When wind pushes a solar array, a worm shaft is driven endwise against the closed end of its barrel. This part closes that end and stops the shaft. Depths are from the barrel's end face.

- Load: 253 kN, through a thrust bearing and a shim of 42 × 78 mm whose outer face lies 7 mm inside the barrel.
- Barrel: 79 mm bore, 98 mm outside, with a lug on each side reaching 66 mm from the axis.
- Threads in the barrel: four M14, 30 mm deep, on a 98 × 33 mm grid. Screws are M14 × 35, class 12.9.
- An O-ring of 79 × 2 mm lies in a groove at the barrel's mouth.
- The post's plate is 51 mm from the axis and the array's frame 53.5 mm on the other side.
- Outdoors, IP55. 5,000 units a year.

Each screw carries 253/4 = 63 kN of the thrust, and the cap bends between the screws and the bearing. The estimate is about 400 MPa, above the yield of ductile iron, so the cap is forged in 42CrMo4.

The flange is 23.5 mm thick and follows the barrel's outline, which keeps it clear of post and array. Its rim has 3 degrees of draft from the middle, for the dies. A spigot 7 mm long and 78.92 mm across centres the cap, backs the shim and closes over the O-ring.

The screw heads are sunk in 22 mm counterbores that leave 9 mm beneath them. A 35 mm screw then has 26 mm in the barrel's threads. Spigot and flange face are turned in one chucking, so the bearing is backed squarely.

The model, in FreeCAD:

```python
"""End cap."""

import math
import FreeCAD as App
import Part
from FreeCAD import Vector

CLEAR = {6: 6.6, 8: 9, 10: 11, 14: 15, 16: 18}
EDGE = 1
BARREL_R = 49
LUG_R = 66
LUG_FLAT = 46
LUG_SLOPE = 20
LUG_ROUND = 6
LUG_BLEND = 12
THRUST_D = 78
BARREL_BORE = THRUST_D + 1
CAP_SPIGOT_L = 7
SPIGOT_PLAY = 0.08
END_CAP_T = 23.5
CAP_ROUND = 2
CAP_DRAFT = 3  # the forged rims are slightly crowned
CAP_SCREW = 14
CAP_SCREW_GRID = (98, 33)
CAP_SINK_D = 22
CAP_GRIP = 9
CAP_SCREWS = [Vector(x * CAP_SCREW_GRID[0] / 2, y * CAP_SCREW_GRID[1] / 2, 0) for x in (-1, 1) for y in (-1, 1)]


def flange(z, inset=0):
    """Outline of the flange: the barrel with a lug on each side."""
    barrel_r, lug_r, flat = BARREL_R - inset, LUG_R - inset, LUG_FLAT - inset
    corner, blend = LUG_ROUND - inset, LUG_BLEND + inset
    slope = math.radians(LUG_SLOPE)
    normal = Vector(math.sin(slope), math.cos(slope), 0)
    along = Vector(math.cos(slope), -math.sin(slope), 0)

    # rounded corner between the lug's end and its sloping face
    center = normal * (flat - corner) + along * math.sqrt((lug_r - corner) ** 2 - (flat - corner) ** 2)
    out = Vector(center).normalize()
    a = center + out * corner
    ab = center + (out + normal).normalize() * corner
    b = center + normal * corner

    # hollow blend between the sloping face and the barrel
    center = normal * (flat + blend) + along * math.sqrt((barrel_r + blend) ** 2 - (flat + blend) ** 2)
    out = Vector(center).normalize()
    c = center - normal * blend
    cd = center - (out + normal).normalize() * blend
    d = center - out * blend

    def left(p):
        return Vector(-p.x, p.y, 0)

    half = [
        Part.Arc(Vector(a.x, -a.y, 0), Vector(lug_r, 0, 0), a).toShape(),
        Part.Arc(a, ab, b).toShape(),
        Part.LineSegment(b, c).toShape(),
        Part.Arc(c, cd, d).toShape(),
        Part.Arc(d, Vector(0, barrel_r, 0), left(d)).toShape(),
        Part.Arc(left(d), left(cd), left(c)).toShape(),
        Part.LineSegment(left(c), left(b)).toShape(),
        Part.Arc(left(b), left(ab), left(a)).toShape(),
    ]
    other = [e.rotated(Vector(0, 0, 0), Vector(0, 0, 1), 180) for e in half]
    return Part.Wire(half + other).translated(Vector(0, 0, z))


def spigot(bore, length):
    """A spigot under z = 0 that centres in this bore."""
    r = (bore - SPIGOT_PLAY) / 2
    points = [(0, -length), (r - EDGE / 2, -length), (r, EDGE / 2 - length), (r, 0), (0, 0), (0, -length)]
    half = Part.Face(Part.makePolygon([Vector(x, 0, z) for x, z in points]))
    return half.revolve(Vector(0, 0, 0), Vector(0, 0, 1), 360)


def cap_flange(thickness):
    """The flange on z = 0, with draft from its middle."""
    inset = thickness / 2 * math.tan(math.radians(CAP_DRAFT))
    return Part.makeLoft([flange(0, inset), flange(thickness / 2), flange(thickness, inset)], True, True)


def cap_features(cap, thickness):
    """Adds the spigot that backs the thrust bearing, and cuts the sunk holes."""
    cap = cap.fuse(spigot(BARREL_BORE, CAP_SPIGOT_L)).removeSplitter()
    holes = []
    for at in CAP_SCREWS:
        holes.append(Part.makeCylinder(CLEAR[CAP_SCREW] / 2, thickness + CAP_SPIGOT_L, at - Vector(0, 0, CAP_SPIGOT_L)))
        holes.append(Part.makeCylinder(CAP_SINK_D / 2, thickness, at + Vector(0, 0, CAP_GRIP)))
    return cap.cut(holes)


def end_cap_flange():
    cap = cap_flange(END_CAP_T)
    rim = [e for e in cap.Edges if e.CenterOfMass.z > END_CAP_T - 0.01]
    return cap.makeFillet(CAP_ROUND, rim)


result = cap_features(end_cap_flange(), END_CAP_T)
Part.show(result)
```
